The seat cushion of a barber chair, used all day by sitters of up to 150 kg.

- Datum: the column's axis, and the top of the plywood seat board, which is 431 mm above the floor at the lowest setting.
- The board's front edge is 261 mm ahead of the axis. It is 472 mm wide. Its rear edge is an arc of 839 mm radius whose middle is 192 mm behind the axis; all corners have a 39 mm radius.
- T-nut flanges, 22 mm across, stand 1.5 mm proud of the board and must not be felt.
- A 1 mm stretched cover goes over the cushion and is pulled under the board.
- The side panels' inner faces are 478 mm apart.
- The covered seat may be at most 550 mm above the floor.
- 400 cushions a year.

A 150 kg sitter spread over about 0.15 m² presses with 10 kPa, many times a day. Cold-cure polyurethane foam at 60 kg/m³ suits that, and it can be poured to shape.

The pad is 55 mm thick. With its cover it puts the seat at 487 mm, well under the limit, and keeps the sitter off the T-nut flanges.

In plan it matches the board exactly, so the cover runs straight down from foam to wood without a step. With 1 mm of cover on each side it is 474 mm wide and clears the side panels by 2 mm each.

The top edge has a 24 mm radius all round. That takes the pressure off the back of the thighs and lets the cover stretch over without creasing. The underside is flat, for gluing to the board. The short upright sides need no draft, because the foam gives as it leaves its two-part mould.

The model, in CadQuery:

```python
"""Seat foam. x = y = 0 is the column's axis, x points forward; z = 0 is the underside of the seat board, 18 mm below the brief's datum."""

import math

import cadquery as cq

VINYL = 1
BOARD_T = 18
SEAT_H = 74
SEAT_FRONT = 262
SEAT_REAR = -193
SEAT_REAR_R = 840
SEAT_HALF = 237
SEAT_CORNER = 40
SEAT_EDGE = 25

inset = VINYL
z0 = BOARD_T

front = SEAT_FRONT - inset
rear = SEAT_REAR + inset
half = SEAT_HALF - inset
# where the rear arc meets the straight sides
rear_corner = SEAT_REAR + SEAT_REAR_R - math.sqrt((SEAT_REAR_R - inset) ** 2 - half**2)

result = (
    cq.Workplane("XY", origin=(0, 0, z0))
    .moveTo(front, -half)
    .lineTo(front, half)
    .lineTo(rear_corner, half)
    .threePointArc((rear, 0), (rear_corner, -half))
    .close()
    .extrude(SEAT_H - inset - z0)
    .edges("|Z")
    .fillet(SEAT_CORNER - inset)
    .faces(">Z")
    .edges()
    .fillet(SEAT_EDGE - inset)
)
```
